The outer thigh of a powered lifting suit needs a flat rail from hip to knee. Datum: the hip pin's axis, with heights measured down and the rear positive.

- Hip: a pin with a 20 mm seat, pressed in.
- Drive: a rod pulls on a pressed 10 mm pin, 80 mm from the datum and 31° below horizontal to the rear, with up to 1.8 kN. Hip torque peaks at 85 N m.
- Stop: when the thigh is 15° behind upright, the crank's upper edge meets a fixed nose, so that the drive can't overstretch the hip. The nose's face lies 20 mm off the datum and touches 40 to 50 mm along that edge.
- Knee: its pin is at 397 mm. A toothed steel end, 24 mm wide, takes M5 screws at 352 and 332 mm, and 4 mm dowels at 355 mm (7 mm to the rear) and 327 mm (7 mm forward).
- A strut inside and a pump carrier outside share M5 screws at 302 and 262 mm. The carrier also has one at 63 mm.
- A sensor foot on the toothed end reaches up to 363 mm.

Indoor use; four a year.

Hip hub, drive crank and thigh are best made as one piece, so that the rod's 1.8 kN crosses no bolted joint on its way into the leg. The crank becomes a lug at the back of the rail, with a 13 mm radius round its pin; the hub has 20 mm. The straight edge that joins the two above is the face that meets the stop.

I cut it from 8 mm plate in 7075-T6. Below the lug the rail is 30 mm wide. Even if the full 85 N m reached a section with a 5.5 mm hole, the stress would be about 71 MPa. The 8 mm also gives both pressed pins a proper seat. Hollows of 20 mm radius lead hub and lug into the straight part.

The rail ends at 361 mm, 2 mm above the sensor's foot. Only the top carrier hole is tapped; the other screws pass through. Three more 5.5 mm holes lie on the same line.

After laser cutting, the pin seats are reamed, and the dowel holes together with the toothed end, since the dowels carry the knee's torque.

CAD program (CadQuery, mm):

```python
"""Thigh rail."""

import math
import cadquery as cq

KNEE_Z = 445
HIP_Z = 860
PIN = 10
LEAD = 0.4
HIP_PIN_SEAT = 20
KNEE_DOWEL = 4                           # ISO 2338 m6
KNEE_DOWEL_SEAT = KNEE_DOWEL - 0.01      # M7
CLEAR = {3: 3.4, 4: 4.5, 5: 5.5, 6: 6.6}
MODULE = 2
TEETH = 18
TWIN = MODULE * TEETH
TANG_HOLES = (45, 65)
TANG_DOWELS = [(7, 42), (-7, 70)]
SENSOR_FOOT = (22, 34)
RAIL_W = 30
THIGH_T = 8
UPPER_PIN_Z = KNEE_Z + TWIN / 2
STRUT_HOLES = (95, 135)
LIGHTENING_HOLES = (75, 115, 155)
CRANK_R = 80
CRANK_ANGLE = -31
HUB_R = 20
EYE_R = 13
THIGH_CARRIER_TOP = 797


def polar(r, angle, x=0, y=0):
    return x + r * math.cos(math.radians(angle)), y + r * math.sin(math.radians(angle))


def belt(*wheels):
    """The outline of a belt laid anticlockwise round circles (x, y, r); r is 0 at a corner and negative in a hollow."""
    pairs = list(zip(wheels, wheels[1:] + wheels[:1]))
    normals = [math.degrees(math.atan2(b[1] - a[1], b[0] - a[0]) - math.acos((a[2] - b[2]) / math.dist(a[:2], b[:2]))) for a, b in pairs]
    outline = cq.Workplane("XY").moveTo(*polar(wheels[0][2], normals[-1], *wheels[0][:2]))
    for k, (a, b) in enumerate(pairs):
        if a[2]:
            wrap = (normals[k] - normals[k - 1]) % 360 - 360 * (a[2] < 0)
            outline = outline.threePointArc(*[polar(a[2], normals[k - 1] + wrap * part, *a[:2]) for part in (0.5, 1)])
        outline = outline.lineTo(*polar(b[2], normals[k], *b[:2]))
    return outline.close()


def mouths(piece, *diameters):
    """The rims of a piece's holes of these diameters."""
    return piece.edges("%CIRCLE").filter(lambda rim: rim.IsClosed() and round(2 * rim.radius(), 2) in diameters)


def rail_holes(pin, way):
    """Screw holes of a rail for its sector and strut, counted from the knee pin."""
    return [(0, pin + way * h) for h in (*TANG_HOLES, *STRUT_HOLES)]


def rail_dowels(pin, way):
    """They are reamed through rail and sector together, and carry the knee's torque."""
    return [(x, pin + way * h) for x, h in TANG_DOWELS]


def make_thigh_rail():
    """From the hip pin down; the lug at its back is the crank of the hip's pull rod.

    The origin is the hip pin's axis, X points to the rear and Y up, so places below the pin are negative.
    KNEE_Z, HIP_Z, UPPER_PIN_Z and THIGH_CARRIER_TOP are heights above the floor.
    """
    pin, side = UPPER_PIN_Z - HIP_Z, RAIL_W / 2
    end = pin + SENSOR_FOOT[1] + 2
    rail = (
        belt((0, 0, HUB_R), (-side - 20, -32, -20), (3 - side, end + 3, 3), (side - 3, end + 3, 3), (side + 20, -72, -20), (*polar(CRANK_R, CRANK_ANGLE), EYE_R))
        .extrude(THIGH_T)
        .translate((0, 0, -THIGH_T / 2))
        .faces(">Z").workplane(origin=(0, 0, 0))
        .pushPoints([(0, 0)]).hole(HIP_PIN_SEAT)
        .pushPoints([polar(CRANK_R, CRANK_ANGLE)]).hole(PIN)
        .pushPoints(rail_holes(pin, 1) + [(0, pin + h) for h in LIGHTENING_HOLES]).hole(CLEAR[5])
        .pushPoints([(0, THIGH_CARRIER_TOP - HIP_Z)]).hole(5)
        .pushPoints(rail_dowels(pin, 1)).hole(KNEE_DOWEL_SEAT)
    )
    return mouths(rail, PIN, HIP_PIN_SEAT).chamfer(LEAD)


result = make_thigh_rail()
```
